- Job: carries two transistor modules in a weld power source and takes up their heat.
- Datum: centre of its footprint on the case floor; x along the case, the way the fan draws air.
- Modules: bases 34 × 94, side by side at x ±18, 45 above the floor, each with two M5 × 16 screws at y ±40 through a 6 mm flange.
- Floor: M4 screws from below at x ±28, y ±51.
- A temperature sensor needs an M3 thread on top, at x 0, y −51.
- Room: capacitors start 52 away along x; a resistor 59 away at −y.
- Heat: up to 146 J in a 10 ms pulse, every 2.4 s.
- 200 a year.

The heat comes in bursts, so the sink needs mass under the modules as well as surface. It is sawn 80 mm long from finned aluminium profile, 110 wide and 45 high, with a 12 mm base on top. At about 570 g, one 146 J pulse warms it by only 0.3 K.

Six 4 mm fins hang down to the floor, between two 8 mm feet. With the floor they form seven channels, 10 × 33 mm, along the air's path. Their 0.043 m² must shed 146 / 2.4 = 61 W. At an assumed 25 W/m²K that means about 57 K above the air, which has to be tested; the sensor is there to slow the welder.

The feet are thick enough for M4 threads from below, 9 mm deep, and for the sensor's screw above. The M5 threads go right through the base and come out between fins, where no fin is cut.

The model, in FreeCAD:

```python
"""Heat sink."""

import math
import FreeCAD as App
import Part
from FreeCAD import Vector

UP = Vector(0, 0, 1)
DOWN = Vector(0, 0, -1)
SIDES = (-1, 1)
COARSE = {2.5: 0.45, 3: 0.5, 4: 0.7, 5: 0.8, 6: 1, 8: 1.25, 10: 1.5, 12: 1.75}
TAP_DRILL = {2.5: 2.05, 3: 2.5, 4: 3.3, 5: 4.2, 6: 5, 8: 6.8, 16: 15}
DRILL_POINT = 118
SINK_X = 303
SINK_L = 80
SINK_W = 110
SINK_H = 45
SINK_BASE = 12
SINK_FINS = 6
SINK_FIN = 4
SINK_FOOT = 8
SINK_SCREWS = [(i * 28, j * (SINK_W - SINK_FOOT) / 2) for i in SIDES for j in SIDES]
MODULE_HOLES = 80
MODULE_XS = (SINK_X - 18, SINK_X + 18)
THERMISTOR = (0, -51)  # on the heat sink


def tapped(at, along, d, thread, through=False):
    return Vector(*at), along, d, thread if through else thread + 3 * COARSE[d], "through" if through else "point", thread


HEAT_SINK_HOLES = ([tapped((x - SINK_X, j * MODULE_HOLES / 2, SINK_H), DOWN, 5, SINK_BASE, True) for x in MODULE_XS for j in SIDES]
                   + [tapped((x, y, 0), UP, 4, 9) for x, y in SINK_SCREWS] + [tapped((*THERMISTOR, SINK_H), DOWN, 3, 7)])


def drill(piece, holes):
    """Cuts tapped holes into the piece."""
    for at, along, d, depth, end, thread in holes:
        core = TAP_DRILL[d]
        piece = piece.cut(Part.makeCylinder(core / 2, depth, at, along))
        piece = piece.cut(Part.makeCylinder(d / 2, thread, at, along))
        if end == "point":
            point = core / 2 / math.tan(math.radians(DRILL_POINT / 2))
            piece = piece.cut(Part.makeCone(core / 2, 0, point, at + along * depth, along))
    return piece


SINK_GAP = (SINK_W - 2 * SINK_FOOT - SINK_FINS * SINK_FIN) / (SINK_FINS + 1)
SINK_OUTLINE = ([(SINK_W / 2, 0), (SINK_W / 2, SINK_H), (-SINK_W / 2, SINK_H), (-SINK_W / 2, 0)]
                + [(SINK_FOOT - SINK_W / 2 + k * (SINK_GAP + SINK_FIN) + y, z) for k in range(SINK_FINS + 1) for y, z in ((0, 0), (0, SINK_H - SINK_BASE), (SINK_GAP, SINK_H - SINK_BASE), (SINK_GAP, 0))])

corners = [Vector(-SINK_L / 2, y, z) for y, z in SINK_OUTLINE]
profile = Part.Face(Part.makePolygon(corners + corners[:1]))
sink = profile.extrude(Vector(SINK_L, 0, 0))
sink = drill(sink, HEAT_SINK_HOLES)

result = sink
Part.show(result)
```
